- Carries tooling on a linear axis; 300 yearly. Datum: tooling's middle (x travel, y across), heights from the underside of the axis' base.
- Tooling, 74 high: M5 on 64x92; 5 mm dowels at y±46.
- Guide blocks, 34 wide, tops 32 high, y±29: long at x-25.5 (M4, 26x26), short at x74.5 (M4, 26 across). Top grease ports: x-1.3, x58.7.
- Nut housing, 38 wide and 36 high about the screw, which is 32 high. Its wings, 80 across, are shimmed up to 32 high: M4 at x10/35, y±34.5; 4 mm dowels at x29, y±24; grease hole x23, y23. Nut flange: 48 wide, ends x50.5.
- Fixed covers, 55 high, leave a 60 mm slot. A 70 mm strip, 54.5 high in their recess, rises 14.4 through the carriage, crest radius 80.
- Strip ramps: M3 at x±14, y±7.5, 56 high. Sprung shoes: x±57, 8.6x85.6. Lid: M3 at x±58, y±46.5, 71 high.
- Bumpers: y±28.5, 41.5 high; they give 4.3. At the -x end the screw bearing's retainer, 44 across and 32 high at its middle, has screw heads that end 1.9 short of the bumpers' faces. Sensor flag: M3 at x±15, 65 high.
- Thrust 1900 N; pitch 145 N m; roll 118. Grease from +y.

The strip cuts the carriage in two: tooling sits outside it, guides below it. A neck 57 mm wide passes the slot with 1.5 mm each side. From it a bridge 80 mm long reaches out to each land under the strip's arch, up to 12.6 mm thick. I estimate about 100 MPa at the bridge's root under full pitch, against 240 for 6061-T6. That is to be tested.

The constant section is extruded, then sawn and milled. The top is 130 x 105. Below the strip a tail runs on to x 95, over the short blocks.

The near guide blocks bear on a shoulder, while the far ones have a 0.5 mm gap, so the two rails don't fight. Guide screws drop through 8 mm counterbores from above.

Two grease inlets open on the +y side. One leads down to the nut. The other feeds a cross hole and two extruded galleries, with a 1.5 mm nozzle and an O-ring seat over each block.

The model, in build123d:

```python
"""Carriage."""

from math import cos, radians, sin, tan
from build123d import *

WIDTH, HEIGHT = 105, 55
SCREW_Z = 32
SIDE = WIDTH / 2
SIDES = (-1, 1)
UP, DOWN, AHEAD, BACK, FAR, NEAR = (0, 0, 1), (0, 0, -1), (1, 0, 0), (-1, 0, 0), (0, 1, 0), (0, -1, 0)
PITCH = {3: 0.5, 4: 0.7, 5: 0.8}
CORE = {3: 2.5, 4: 3.3, 5: 4.2}
CLEAR = {3: 3.4, 4: 4.5, 5: 5.5}
COUNTERBORE = {3: 6.5, 4: 8, 5: 9.5}
DOWEL_SLIP = 4.02
POINT_ANGLE = 140
LEAD_IN = 0.5
SEAT_Z = 8
RECESS_DEPTH = 0.5
STRIP_W = 70
STRIP_Z = HEIGHT - RECESS_DEPTH
ARCH_ANGLE, ARCH_FOOT_R, ARCH_CREST_R, ARCH_FLAT = 26.5, 55, 80, 0.5  # the strip's way through the carriage
ARCH_RISE = (ARCH_FOOT_R + ARCH_CREST_R) * (1 - cos(radians(ARCH_ANGLE))) + ARCH_FLAT * sin(radians(ARCH_ANGLE))
CREST_CENTRE_Z = STRIP_Z + ARCH_RISE - ARCH_CREST_R
RAIL_Y = 29
GUIDE_W = 34
GUIDE_H = 24
GUIDE_HOLES = 26
GUIDE_END = 8.4
LONG_X, LONG_L, SHORT_X, SHORT_L = -25.5, 56.8, 74.5, 40.1  # from the middle of the carriage
LONG_HOLES = [(a * GUIDE_HOLES / 2, b * GUIDE_HOLES / 2) for a in SIDES for b in SIDES]
SHORT_HOLES = [(0, b * GUIDE_HOLES / 2) for b in SIDES]
INLET_D = 1.5
INLETS = [(x, s * RAIL_Y) for x in (LONG_X + (LONG_L - GUIDE_END) / 2, SHORT_X - (SHORT_L - GUIDE_END) / 2) for s in SIDES]
TABLE_L, TABLE_R, TABLE_UNDER, LOAD_Z = 130, 4, 57, 74
LAND_L, LAND_Y, LAND_R, EAR_Z = 100, 40.5, 2, 71
SOLE_Z = SEAT_Z + GUIDE_H
LEDGE_Y, LEDGE_Z, BEAM_Y, BEAM_Z, NECK_Y, TAIL_X, TAIL_Z, TUNNEL_R = 46, 37, 42, 50, 28.5, 95, 53.5, 9
DATUM_Y, DATUM_Z, DATUM_GAP = RAIL_Y - GUIDE_W / 2, 28.5, 0.5  # the near guide blocks bear on this shoulder; the far ones have a gap
BRIDGE_X, BRIDGE_Y, BRIDGE_UNDER, RIB_X, RIB_Z = 40, 38, 55.5, 46, 70.5
WAY_Y, WAY_R, WAY_FILLET, WAY_ANGLE = STRIP_W / 2 + 1, ARCH_CREST_R - 0.8, 2, 35
CHANNEL_Y, CHANNEL_Z, POCKET_R, POCKET_FILLET = 19.2, 56, 5.5, 2
NUT_POCKET_X, NUT_POCKET_Y, NUT_POCKET_Z = 0, 19.5, 50.5
WINDOW_X, WINDOW_END, WINDOW_Y, WINDOW_Z, WINDOW_R = 38.5, 55, 25, 46.5, 4.2  # for the nut's flange
RELIEF_L, RELIEF_W = 7, 45  # clears the retainer while the bumpers give
LOAD_Y, LOAD_PITCH, LOAD_DEPTH, LOAD_DOWEL_D, DOWEL_DEPTH = 46, 64, 10, 5, 7
LOAD_HOLES = [(a * LOAD_PITCH / 2, b * LOAD_Y) for a in SIDES for b in SIDES]
LOAD_DOWELS = [(0, b * LOAD_Y) for b in SIDES]
EAR_HOLES, M3_DEPTH = [(a * 58, b * 46.5) for a in SIDES for b in SIDES], 8
FLAG_HOLES, FLAG_Z, FLAG_DEPTH = (-15, 15), 65, 6
GUIDE_SCREWS = [(x + u, s * RAIL_Y + v) for x, holes in ((LONG_X, LONG_HOLES), (SHORT_X, SHORT_HOLES)) for s in SIDES for u, v in holes]
GREASE_X = 23
GREASE_Y = 23
GREASE_Z = 60.5
GREASE_D = 2.5
GREASE_THREAD = 6
NIPPLE_X = (GREASE_X, -GREASE_X)  # for the nut, for the guides
GREASE_DEPTH, GREASE_RISE = SIDE - GREASE_Y, GREASE_Z - SOLE_Z
GALLERY_Z, GALLERY_THREAD = 45, 6.5
GALLERY_MOUTHS = [(way, (x, s * RAIL_Y, GALLERY_Z)) for way, x in ((BACK, -TABLE_L / 2), (AHEAD, TAIL_X)) for s in SIDES]
CROSS_MOUTHS = [((0, s, 0), (NIPPLE_X[1], s * BEAM_Y, GALLERY_Z)) for s in SIDES]
RING_SEAT_D = 5.8
RING_SEAT_DEPTH = 1.1
RAMP_HOLE_X = 14
RAMP_HOLE_Y = 7.5
RAMP_HOLES = [(a * RAMP_HOLE_X, b * RAMP_HOLE_Y) for a in SIDES for b in SIDES]
SHOE_X = 57
SHOE_L = 8.6
SHOE_SLOT_Y, SHOE_SLOT_Z, SHOE_SLOT_R, SHOE_PLAY = 43, 60, 2.1, 0.2
HOUSING_SCREWS = [(x, s * 34.5) for x in (10, 35) for s in SIDES]
HOUSING_THREAD = 9.5
HOUSING_DOWELS = [(29, s * 24) for s in SIDES]


def facing(way, point):
    """A place whose z points that way; its x is the axis' y, or the axis' x where it can be."""
    return Plane(point, x_dir=FAR if way[0] else AHEAD, z_dir=way).location


def outline(corners):
    """A sketch through corners (u, v), or (u, v, radius) where one is rounded."""
    with BuildSketch() as sketch:
        Polygon(*[c[:2] for c in corners], align=None)
        for radius in sorted({c[2] for c in corners if len(c) > 2}):
            spots = [Vector(c[:2]) for c in corners if c[2:] == (radius,)]
            fillet([v for v in sketch.vertices() if any((Vector(v) - s).length < 1e-6 for s in spots)], radius)
    return sketch.sketch


def span(u0, u1, v0, v1, radius=0):
    """The corners of a rectangle."""
    return [(u, v, radius) if radius else (u, v) for u, v in ((u0, v0), (u1, v0), (u1, v1), (u0, v1))]


def turned(corners):
    """A body of revolution about z through corners (radius, z)."""
    with BuildPart() as part:
        revolve(Plane.XZ * outline(corners), Axis.Z)
    return part.part


def point_length(d):
    return d / 2 / tan(radians(POINT_ANGLE / 2))


def core_depth(m, depth):
    """How deep the tap drill goes for a blind thread."""
    return depth + 3 * PITCH[m]


def plain(d, depth):
    """A through or flat-bottomed hole."""
    return turned(span(0, d / 2, -depth, 0))


def drilled(d, depth):
    return turned([(0, 0), (0, -depth - point_length(d)), (d / 2, -depth), (d / 2, 0)])


def tapped(m, depth):
    """A blind thread at its major diameter, with the core hole under it."""
    r, end = CORE[m] / 2, core_depth(m, depth)
    return turned([(0, 0), (0, -end - point_length(CORE[m])), (r, -end), (r, -depth), (m / 2, -depth), (m / 2, 0)])


def reamed(d, depth):
    """A blind reamed hole, with the pilot hole under it."""
    pilot, end = round(d - 0.2, 1), depth + 1
    return turned([(0, 0), (0, -end - point_length(pilot)), (pilot / 2, -end), (pilot / 2, -depth), (d / 2, -depth), (d / 2, 0)])


def holes(shape, way, points):
    """Sinks a hole at each point of a face that looks that way."""
    with Locations(*[facing(way, p) for p in points]):
        add(shape, mode=Mode.SUBTRACT)


def prism(plane, corners, start, end, mode=Mode.ADD):
    """Extrudes an outline between two offsets of a plane."""
    extrude(plane.offset(start) * outline(corners), end - start, dir=plane.z_dir, mode=mode)


def carriage_profile(stock=0):
    """The carriage; the extrusion has stock on the sole, its shoulders, the lands and the ramps' channel."""
    def half(shoulder):
        return [(shoulder - LEAD_IN, DATUM_Z), (shoulder + stock, DATUM_Z + LEAD_IN + stock), (shoulder + stock, SOLE_Z - stock),
                (LEDGE_Y, SOLE_Z - stock), (LEDGE_Y, LEDGE_Z, 0.5), (BEAM_Y, LEDGE_Z, 0.5), (BEAM_Y, BEAM_Z, 1), (NECK_Y, BEAM_Z, 1.5),
                (NECK_Y, BRIDGE_UNDER, 2), (BRIDGE_Y, BRIDGE_UNDER), (LAND_Y, TABLE_UNDER), (SIDE, TABLE_UNDER), (SIDE, LOAD_Z + stock),
                (LAND_Y, LOAD_Z + stock), (LAND_Y, RIB_Z), (CHANNEL_Y - stock, RIB_Z), (CHANNEL_Y - stock, CHANNEL_Z + stock)]

    with BuildSketch() as sketch:
        add(outline(half(DATUM_Y - DATUM_GAP) + [(-c[0], *c[1:]) for c in reversed(half(DATUM_Y))]))
        with Locations((0, SCREW_Z - TUNNEL_R)):
            SlotCenterToCenter(2 * TUNNEL_R, 2 * TUNNEL_R, rotation=90, mode=Mode.SUBTRACT)
        with Locations(*[(s * RAIL_Y, GALLERY_Z) for s in SIDES]):
            Circle(CORE[5] / 2, mode=Mode.SUBTRACT)
    return sketch.sketch


def land_outline(s):
    x = LAND_L / 2
    return [(-x, s * SIDE), (-x, s * LAND_Y, LAND_R), (x, s * LAND_Y, LAND_R), (x, s * SIDE)]


def end_pocket(x, y):
    """Opens the carriage from x to its end for the strip and a shoe; the fillet eases the bridges' root."""
    with BuildPart() as part:
        prism(Plane.XY, span(x, 2 * TAIL_X, -y, y, POCKET_R), TAIL_Z, LOAD_Z)
        fillet(part.edges().group_by(Axis.Z)[0], POCKET_FILLET)
    return part.part


end, crest = TABLE_L / 2, Axis((0, 0, CREST_CENTRE_Z), FAR)
with BuildPart() as part:
    extrude(Plane.YZ.offset(-end) * carriage_profile(), end + TAIL_X, dir=AHEAD)
    with BuildSketch(Plane.XY.offset(TAIL_Z)):
        Rectangle(3 * TAIL_X, 2 * WIDTH)
        RectangleRounded(TABLE_L, WIDTH, TABLE_R, mode=Mode.SUBTRACT)
    extrude(amount=LOAD_Z - TAIL_Z, mode=Mode.SUBTRACT)
    with BuildSketch(Plane.XY.offset(EAR_Z)):
        Rectangle(3 * TAIL_X, 2 * WIDTH)
        for s in SIDES:
            add(outline(land_outline(s)), mode=Mode.SUBTRACT)
    extrude(amount=LOAD_Z - EAR_Z, mode=Mode.SUBTRACT)
    way = Plane.YZ * outline(span(-WAY_Y, WAY_Y, CREST_CENTRE_Z + WAY_R, LOAD_Z + ARCH_RISE, WAY_FILLET))
    revolve(way.rotate(crest, -WAY_ANGLE), crest, 2 * WAY_ANGLE, mode=Mode.SUBTRACT)
    for pocket in (end_pocket(BRIDGE_X, WAY_Y), end_pocket(RIB_X, LAND_Y)):
        with PolarLocations(0, 2):
            add(pocket, mode=Mode.SUBTRACT)
    for s in SIDES:
        x = SHOE_L / 2 + SHOE_PLAY
        prism(Plane.XY, span(s * SHOE_X - x, s * SHOE_X + x, -SHOE_SLOT_Y, SHOE_SLOT_Y, SHOE_SLOT_R), SHOE_SLOT_Z, LOAD_Z, Mode.SUBTRACT)
    prism(Plane.XY, span(-TAIL_X, RELIEF_L - end, -RELIEF_W / 2, RELIEF_W / 2, WINDOW_R), DATUM_Z, TAIL_Z, Mode.SUBTRACT)
    for x, y, z in ((NUT_POCKET_X, NUT_POCKET_Y, NUT_POCKET_Z), (WINDOW_X, WINDOW_Y, WINDOW_Z), (WINDOW_X, NUT_POCKET_Y, CHANNEL_Z)):
        prism(Plane.XY, span(x, WINDOW_END, -y, y, WINDOW_R), DATUM_Z, z, Mode.SUBTRACT)
    holes(plain(CLEAR[4], LEDGE_Z - SOLE_Z), UP, [(*p, LEDGE_Z) for p in GUIDE_SCREWS])
    holes(plain(COUNTERBORE[4], LOAD_Z - LEDGE_Z), UP, [(*p, LOAD_Z) for p in GUIDE_SCREWS])
    holes(tapped(5, LOAD_DEPTH), UP, [(*p, LOAD_Z) for p in LOAD_HOLES])
    holes(reamed(LOAD_DOWEL_D, DOWEL_DEPTH), UP, [(*p, LOAD_Z) for p in LOAD_DOWELS])
    holes(tapped(3, M3_DEPTH), UP, [(*p, EAR_Z) for p in EAR_HOLES])
    holes(tapped(3, M3_DEPTH), UP, [(*p, CHANNEL_Z) for p in RAMP_HOLES])
    holes(tapped(4, HOUSING_THREAD), DOWN, [(*p, SOLE_Z) for p in HOUSING_SCREWS])
    holes(reamed(DOWEL_SLIP, DOWEL_DEPTH), DOWN, [(*p, SOLE_Z) for p in HOUSING_DOWELS])
    for s, way in ((-1, NEAR), (1, FAR)):
        holes(tapped(3, FLAG_DEPTH), way, [(x, s * SIDE, FLAG_Z) for x in FLAG_HOLES])
    holes(tapped(4, GREASE_THREAD), FAR, [(x, SIDE, GREASE_Z) for x in NIPPLE_X])
    holes(drilled(GREASE_D, GREASE_DEPTH), FAR, [(x, SIDE, GREASE_Z) for x in NIPPLE_X])
    holes(drilled(GREASE_D, GREASE_RISE), DOWN, [(x, GREASE_Y, SOLE_Z) for x in NIPPLE_X])
    holes(plain(3, GREASE_THREAD), DOWN, [(NIPPLE_X[1], GREASE_Y, SOLE_Z)])
    holes(plain(CORE[5], 2 * BEAM_Y), FAR, [(NIPPLE_X[1], BEAM_Y, GALLERY_Z)])
    for way, mouth in GALLERY_MOUTHS + CROSS_MOUTHS:
        holes(plain(5, GALLERY_THREAD), way, [mouth])
    holes(plain(INLET_D, GALLERY_Z - SOLE_Z), DOWN, [(*p, SOLE_Z) for p in INLETS])
    holes(plain(RING_SEAT_D, RING_SEAT_DEPTH), DOWN, [(*p, SOLE_Z) for p in INLETS])

result = part.part
```
